The gyro on a small quadcopter's circuit board is disturbed by the rotors, which turn at 22,000 rpm in hover and 34,000 rpm at full throttle. Two equal pads are to carry the board and keep that shaking out.

- The board weighs 3 g. Measured from its centre, each end of its underside has a bare patch from 13 to 16.75 mm along its length and 4.5 mm to either side of the middle. Solder joints and parts surround the patches.
- A flat plastic floor lies 3 mm below the board.
- The pads must hold the board down by themselves in normal flight. Separate stops take the force of a USB plug.
- Air reaches 40 °C.
- 500 pads a year, for 250 craft.

Hover shakes the board at 22,000/60 = 367 Hz. A soft mount only starts to help below 367/1.41 = 260 Hz; at 260 Hz itself it still passes on all the shaking. At a third of the hover frequency, 122 Hz, it passes on 1/(3² − 1), an eighth, of the up-and-down shaking. So under 3 g the two pads together may be no stiffer than 0.003 × (2π × 122)² = 1,760 N/m, or 1.76 N/mm.

Double-sided foam tape is both spring and fastening. Each strip is 8 × 3 mm, which leaves 0.5 mm to the parts around the patch, and 3 mm thick to fill the gap. With 48 mm² in all, the foam's modulus must stay below 1.76 × 3/48 = 0.11 MPa. That is the figure to choose the tape by, taken at about 370 Hz, since foam is stiffer when shaken fast than when pressed slowly, and the result is to be tested on a running craft.

The strips are laser-cut from sheet, which needs no tool for 500 small pieces. Their corners are rounded to 0.5 mm.

The part in CadQuery (millimetres):

```python
"""Foam strip."""

import cadquery as cq

FOAM_L, FOAM_W, FOAM_T = 8, 3, 3  # on the bare ends of the underside
COVER_CORNER = 0.5

result = (
    cq.Workplane("XY")
    .rect(FOAM_L, FOAM_W)
    .extrude(FOAM_T)
    .edges("|Z")
    .fillet(COVER_CORNER)
)
```
